Two motor pinions turn the spindle of a forging manipulator through this wheel, which sits on the spindle's rear end. The ratio is 5:1. Each pinion has 12 teeth of module 18, 20° pressure angle, profile shift +0.4 and 100 mm face, and lies 648 mm from the spindle's axis. The spindle ends in a flat ring face, 241 mm inside and 400 mm outside. On the wheel's back stands a rotary union with a 200 mm flange and four 17.5 mm holes on a 160 mm circle; its 65 mm feed tube passes through the middle. The gear case is 1,140 mm across inside at the wheel and 180 mm deep, with an oil bath. Torque is 71 kN m, 88 kN m at the relief setting, in both directions. Hobs here end at module 6. Six wheels a year.

Five times 12 gives 60 teeth. The pinion's positive shift avoids undercut, so the wheel takes −0.4 to keep the 648 mm centre distance. Its tip diameter is 1,102 mm, which leaves 19 mm to the case.

At 88 kN m each mesh carries 82 kN on a 100 mm face. The wheel is 42CrMo4 with induction-hardened teeth. They are flame-cut with stock and milled from both faces, since no hob here reaches module 18.

Twelve M24 bolts on a 320 mm circle sit in the middle of the spindle's ring face. The peak torque is 550 kN there. Friction holds about 330 kN (12 × 230 kN × 0.12), so four 25 mm dowels between the bolts take the rest. Their holes are ground last, after hardening.

The 70 mm bore clears the feed tube, and four M16 threads in the back take the union.

The model, in build123d:

```python
"""Gear wheel."""

import math
from collections import namedtuple
from build123d import *

PITCH = {6: 1, 8: 1.25, 12: 1.75, 16: 2, 18: 1.5, 20: 2.5, 22: 1, 24: 3, 40: 1.5, 42: 2, 48: 5, 60: 2, 80: 2}
CLEAR = {6: 6.6, 8: 9, 12: 13.5, 16: 17.5, 20: 22, 24: 26, 48: 52}
Ring = namedtuple("Ring", "pcd count thread")  # a bolt circle
GEAR_T = 100
GEAR_M = 18
WHEEL_TEETH = 60
GEAR_SHIFT = 0.4
GEAR_BOLTS, GEAR_DOWEL, DOWEL_DEPTH = Ring(320, 12, 24), 25, 50
ROTOR_BOLTS = Ring(160, 4, 16)
FEED_TUBE = (65, 54)
X, Y, Z = Vector(1, 0, 0), Vector(0, 1, 0), Vector(0, 0, 1)
HANG = (Align.CENTER, Align.CENTER, Align.MAX)


def aim(at, z, x=None):
    """A place with its z axis along z."""
    return Plane(origin=at, z_dir=z, x_dir=x or (Y if abs(Vector(z).X) > 0.9 else X)).location


def polar(radius, angle):
    return Vector(radius, 0).rotate(Axis.Z, angle)


def course(corners, closed=True):
    """Straights and arcs round circles (x, y, radius), anticlockwise; a negative radius is hollow, none is a corner."""
    spots = [(Vector(c[:2]), c[2] if len(c) > 2 else 0) for c in corners]
    runs = []
    for (a, ra), (b, rb) in zip(spots, spots[1:] + spots[:closed]):
        out = (b - a).normalized().rotate(Axis.Z, -math.degrees(math.acos((ra - rb) / (b - a).length)))
        runs.append((a + out * ra, b + out * rb))
    edges = []
    for k, (start, end) in enumerate(runs):
        edges.append(Edge.make_line(start, end))
        onward = runs[(k + 1) % len(runs)][0]
        if (closed or k + 1 < len(runs)) and (onward - end).length > 1e-6:
            edges.append(Edge.make_tangent_arc(end, end - start, onward))
    return Wire(edges)


def outline(*corners):
    return Face(course(corners))


def spots(ring, centre=(0, 0)):
    """The points of a bolt circle; they straddle the x axis."""
    return [Vector(centre) + polar(ring.pcd / 2, (k + 0.5) * 360 / ring.count) for k in range(ring.count)]


def through(d, *places):
    """Holes right through the part that is being built."""
    with Locations(*places):
        Hole(d / 2)


def drilled(d, depth, *places):
    """Blind holes that end in the drill's point."""
    tip = depth + d / 2 / math.tan(math.radians(59))
    drill = Solid.revolve(Plane.XZ * outline((0, 0), (0, -tip), (d / 2, -depth), (d / 2, 0)), 360, Axis.Z)
    with Locations(*places):
        add(drill, mode=Mode.SUBTRACT)


def sunk(d, depth, *places):
    with Locations(*places):
        Cylinder(d / 2, depth, align=HANG, mode=Mode.SUBTRACT)


def tapped(d, depth, face, points=((0, 0),)):
    """Blind threads in a face, drilled three pitches deeper."""
    places = [face * Pos(*p) for p in points]
    drilled(d - PITCH[d], depth + 3 * PITCH[d], *places)
    sunk(d, depth, *places)


def slab(sketch, thickness, mode=Mode.ADD):
    """A plate about its middle plane."""
    extrude(Pos(0, 0, -thickness / 2) * sketch, thickness, dir=Z, mode=mode)


def gear_sketch(module, teeth, shift, backlash):
    """Spur teeth of 20 degrees with round roots; each flank is two arcs through its involute. A tooth lies on +x."""
    involute = lambda a: math.degrees(math.tan(a) - a)
    pressure, pitch_r = math.radians(20), module * teeth / 2
    base_r, tip_r = pitch_r * math.cos(pressure), pitch_r + module * (1 + shift)
    foot_r, root_r = max(pitch_r - module * (1 - shift), base_r), pitch_r - module * (1.35 - shift)
    thick = module * (math.pi / 2 + 2 * shift * math.tan(pressure)) - backlash
    half = lambda r: math.degrees(thick / (2 * pitch_r)) + involute(pressure) - involute(math.acos(base_r / r))
    radii = [foot_r + (tip_r - foot_r) * f for f in (0, 0.12, 0.35, 0.65, 1)]
    low_r, step, edges = pitch_r - module * (1 - shift), 360 / teeth, []
    for here in (k * step for k in range(teeth)):
        up, down = [polar(r, here - half(r)) for r in radii], [polar(r, here + half(r)) for r in radii[::-1]]
        root = [polar(low_r, here + half(foot_r)), polar(root_r, here + step / 2), polar(low_r, here + step - half(foot_r))]
        runs = [[polar(low_r, here - half(foot_r)), up[0]], up[:3], up[2:], [up[-1], down[0]], down[:3], down[2:], [down[-1], root[0]], root]
        edges += [Edge.make_line(*run) if len(run) == 2 else Edge.make_three_point_arc(*run) for run in runs if run[0] != run[-1]]
    return Face(Wire(edges))


GEAR_DOWELS = [polar(GEAR_BOLTS.pcd / 2, a) for a in (0, 90, 180, 270)]

with BuildPart() as part:
    slab(gear_sketch(GEAR_M, WHEEL_TEETH, -GEAR_SHIFT, 0.5), GEAR_T)
    through(FEED_TUBE[0] + 5, (0, 0))
    through(CLEAR[24], *spots(GEAR_BOLTS))
    drilled(GEAR_DOWEL, DOWEL_DEPTH, *[aim(p - Z * (GEAR_T / 2), -Z) for p in GEAR_DOWELS])
    tapped(16, 26, Pos(0, 0, GEAR_T / 2), spots(ROTOR_BOLTS))

result = part.part
```
